- The fixed shaft on which a hose reel turns, and the passage that brings hot water to it.
- The reel, about 30 kg with its hose, runs on two flanged bushes of 25 mm bore. Their outer faces are 194 mm apart.
- Beyond the inner bush come a spring washer, 5 mm thick when pressed, and a rotary union with a G3/8 male stem and a 40 mm hexagon.
- A tubular arm, 30 mm outside, rises from below, 122 mm outboard of the reel's middle. It holds the shaft and feeds it.
- The outboard end is shut by a G3/8 plug.
- Water at 207 bar and up to 120 °C; bumps of 3 g.
- 600 a year.

Hot water under pressure and a welded joint to the arm point to 304 stainless, turned from bar. The journal is 24.85 mm, for a running fit in the bushes. It ends 5 mm past the inner bush, so the union's hexagon presses the spring washer to its working thickness and gives the reel its drag.

Outboard, a boss of 42 mm diameter and 50 mm length forms the shoulder for the other bush. A 30.3 mm socket is drilled 11 mm deep into its side for the arm, and the drill's point breaks into the bore, so the water turns the corner there.

The bore is 15.25 mm, the tapping size for G3/8, so one drill size serves the passage and both threads. At 3 g the reel's 900 N bends the journal at the shoulder to about 68 MPa. The pressure adds some 55 MPa of hoop stress at the threaded free end, where there is little bending.

The model, in CadQuery:

```python
"""Spindle."""

import cadquery as cq

SHEET = 3
G38 = 16.66
DISC_T = 3
DRUM_L = 178
PIPE = 30
SPINDLE_D = 25
BUSH_FLANGE = 2
HUB_Z = DRUM_L / 2 + DISC_T
SHOULDER_Z = HUB_Z + SHEET + BUSH_FLANGE
BOSS_D = 42
BOSS_L = 50
DRAG_H = 5

SPINDLE_END, SPINDLE_BORE, SPINDLE_TAP, ARM_SOCKET, ARM_SOCKET_D = -SHOULDER_Z - DRAG_H, 15.25, 16, 10, PIPE + 0.3

r, top, boss = SPINDLE_D / 2 - 0.075, SHOULDER_Z + BOSS_L, BOSS_D / 2

spindle = (
    cq.Workplane("XZ")
    .polyline([
        (G38 / 2, SPINDLE_END),
        (r - 0.5, SPINDLE_END),
        (r, SPINDLE_END + 0.5),
        (r, SHOULDER_Z),
        (boss, SHOULDER_Z),
        (boss, top - 2),
        (boss - 2, top),
        (G38 / 2, top),
        (G38 / 2, top - SPINDLE_TAP),
        (SPINDLE_BORE / 2, top - SPINDLE_TAP),
        (SPINDLE_BORE / 2, SPINDLE_END + SPINDLE_TAP),
        (G38 / 2, SPINDLE_END + SPINDLE_TAP),
    ])
    .close()
    .revolve(360, (0, 0), (0, 1))
)

# arm socket with a drill-point floor, open towards -y
socket = (
    cq.Workplane("XY", origin=(0, 0, SHOULDER_Z + BOSS_L / 2))
    .polyline([
        (0, -(ARM_SOCKET - 0.3 * ARM_SOCKET_D)),
        (ARM_SOCKET_D / 2, -ARM_SOCKET),
        (ARM_SOCKET_D / 2, -(boss + 1)),
        (0, -(boss + 1)),
    ])
    .close()
    .revolve(360, (0, 0), (0, 1))
)

result = spindle.cut(socket)
```
